Design the end fitting that joins a drone's arm tube to its fold hinge. Origin on the fold axis, x outward, z up, mm.

- Tube: carbon, 30 outside, axis at z = 5; leads run inside it.
- Hinge: channel 22 wide, 6 bolt. Its cheeks end at x = 8 and are rounded below, 8 about the bolt. On the bolt sit a spool, 17 diameter and 12.94 long, in the middle, and a 0.5 washer at each cheek.
- Channel floor: top at z = -8, 7 thick, from x = -26 to -12.
- Lock: a 10 collar across the channel at (-23, 12), from either side. It reaches to 7.5 from the middle and can be pushed out 5; a 4 stem crosses behind it.

The arm folds down 90° and must stop at both ends. When raised, it should push the collar aside and lock by itself. Thrust is 90 N upward at x = 442; droop is 3.7 N m. The tube must not turn. Outdoors, 900 yearly.

Thrust gives 90 N x 442 mm = 39.8 N m, which should go into the channel floor and not the lock. The socket is milled from 6061-T6 and anodised.

Two 4 mm tongues fill the space between spool and washers. They reach 23.5 mm round the axis and are flat underneath, so their tails land on the floor about 19 mm behind the bolt, with 2.1 kN. Folded, the sleeve's underside meets the floor's end.

Each tongue has a notch for the 10 mm collar, with 0.2 mm of play, and a sloped tail that pushes the collar aside on the way up. Both are alike, so the lock can sit on either side.

The sleeve is 34 mm outside and holds the tube over 41 mm. A 1.2 mm slit and two M3 screws clamp it; a hole for a 3 mm pin stops the tube turning. An opening of 13 x 20 mm passes the leads.

CAD program (build123d, mm):

```python
"""Arm socket, built about the fold axis. In the arm's frame x runs outward from the aircraft's centre, 228 mm inward of that axis, and z up from the tube's axis."""

from build123d import *

CLEAR = {3: 3.4, 4: 4.5}
LEAD_IN = 0.4
SLIT = 1.2
LUG_BLEND_R, SPOT_FACE = 6.5, 6  # where a clamp's lug meets its ring, and its screws' seats
CHANNEL_W = 22
PIVOT_X = 228
PIVOT_Z = -5
PIVOT_D = 6
NOSE_R = 8
FLOOR_Z, PIVOT_BORE = PIVOT_Z - NOSE_R, PIVOT_D + 0.03
LOCK_X = 205
LOCK_Z = 7
LOCK_D = 10
SLEEVE_X0, SLEEVE_X1, SLEEVE_D, SLEEVE_FLOOR = 237, 281, 34, 3
TONGUE_T, TONGUE_R, NOTCH_D, WASHER_T, SIDE_PLAY = 4, 23.5, LOCK_D + 0.2, 0.5, 0.04  # the pivot's nut takes up the play
RAMP_L, RAMP_LAND, RAMP_X = 10, 0.5, -19  # each tongue's tail pushes the lock's collar aside as the arm comes up
TONGUES_W = CHANNEL_W - 2 * WASHER_T - SIDE_PLAY
WAY_W, WAY_H, WAY_Z = TONGUES_W - 2 * TONGUE_T, 20, 1
PINCH_X0, PINCH_X1, PINCH_W, PINCH_LOW, PINCH_Z, PINCH_SCREWS = 255, 277, 12, -22.5, -19, (260, 272)  # the screws get 0.5 N m
TUBE_D = 30
TUBE_PLAY = 0.1
TUBE_X0 = SLEEVE_X0 + SLEEVE_FLOOR
TUBE_PIN = (3, 1.8, 4)
SOCKET_PIN_X = 249
ON = (Align.CENTER, Align.CENTER, Align.MIN)
UNDER = (Align.CENTER, Align.CENTER, Align.MAX)


def across(y=0):
    """A sketch plane with x to the right and z up, at y; it extrudes toward -y."""
    return Plane.XZ.offset(-y)


def pinch_holes(places, width):
    """For screws across a slit at y = 0: a seat and a clearance hole on the +y side, and a tapped hole beyond."""
    with BuildPart() as holes:
        with Locations(across()), Locations(*places):
            Cylinder(CLEAR[3] / 2, width / 2, align=UNDER)
            Cylinder(1.5, width, align=ON)
        with Locations(across(width / 2)), Locations(*places):
            Cylinder(SPOT_FACE / 2, width, align=UNDER)
    return holes.part


def hinge_xz(x, z):
    return x - PIVOT_X, z - PIVOT_Z


def socket_end(lug=True):
    """The sleeve seen along the arm, about the tube's axis."""
    with BuildSketch() as face:
        Circle(SLEEVE_D / 2)
        if lug:
            Rectangle(PINCH_W, -PINCH_LOW, align=(Align.CENTER, Align.MAX))
            fillet(face.vertices().filter_by(lambda v: PINCH_LOW + 1 < v.Y < -1), LUG_BLEND_R)
            fillet(face.vertices().group_by(Axis.Y)[0], 1)
    return face.sketch


def tongue_side():
    with BuildSketch() as face:
        Circle(TONGUE_R)
        with Locations((SLEEVE_X0 - PIVOT_X, -PIVOT_Z)):
            Rectangle(60, -2 * FLOOR_Z, align=(Align.MAX, Align.CENTER), mode=Mode.INTERSECT)
            Rectangle(15, -2 * FLOOR_Z, align=(Align.MAX, Align.CENTER))
        with Locations(hinge_xz(LOCK_X, LOCK_Z)):  # the notch for the lock's collar
            Circle(NOTCH_D / 2, mode=Mode.SUBTRACT)
    return face.sketch


def along_arm(x):
    """A plane square to the tube's axis, at x in the arm's frame."""
    return Plane((x - PIVOT_X, 0, -PIVOT_Z), (0, 1, 0), (1, 0, 0))


def cable_way(inset=0.0):
    with BuildSketch() as face, Locations((0, WAY_Z)):
        RectangleRounded(WAY_W - 2 * inset, WAY_H - 2 * inset, 5 - inset)
    return face.sketch


def tongue_ramp(side):
    """What is cut from a tongue's outer face, seen along the arm."""
    with BuildSketch() as face:
        Polygon((side * (WAY_W / 2 + RAMP_LAND), FLOOR_Z), (side * TONGUES_W / 2, FLOOR_Z), (side * TONGUES_W / 2, FLOOR_Z + RAMP_L), align=None)
    return face.sketch


with BuildPart() as socket:
    extrude(along_arm(SLEEVE_X0) * socket_end(False), SLEEVE_X1 - SLEEVE_X0)
    extrude(along_arm(PINCH_X0) * socket_end(), PINCH_X1 - PINCH_X0)
    for y in (TONGUES_W / 2, -WAY_W / 2):
        extrude(across(y) * tongue_side(), TONGUE_T)
    with Locations(along_arm(SLEEVE_X1)):
        CounterSinkHole((TUBE_D + TUBE_PLAY) / 2, TUBE_D / 2 + 0.5, SLEEVE_X1 - TUBE_X0, 90)
    extrude(along_arm(SLEEVE_X0) * cable_way(), SLEEVE_FLOOR, mode=Mode.SUBTRACT)
    with Locations((SLEEVE_X0 - PIVOT_X, 0, -PIVOT_Z)):
        Box(SLEEVE_X1 - SLEEVE_X0, SLIT, 30, align=(Align.MIN, Align.CENTER, Align.MAX), mode=Mode.SUBTRACT)
    for side in (1, -1):
        extrude(along_arm(PIVOT_X + RAMP_X) * tongue_ramp(side), TONGUE_R, dir=(-1, 0, 0), mode=Mode.SUBTRACT)
        with Locations(Plane((0, side * TONGUES_W / 2, 0), z_dir=(0, side, 0))):
            CounterSinkHole(PIVOT_BORE / 2, PIVOT_BORE / 2 + LEAD_IN, TONGUE_T, 90)
    with Locations(across()), Locations(hinge_xz(SOCKET_PIN_X, 0)):
        Cylinder(TUBE_PIN[0] / 2, SLEEVE_D, align=UNDER, mode=Mode.SUBTRACT)
    add(pinch_holes([hinge_xz(x, PINCH_Z) for x in PINCH_SCREWS], PINCH_W), mode=Mode.SUBTRACT)

result = socket.part
```
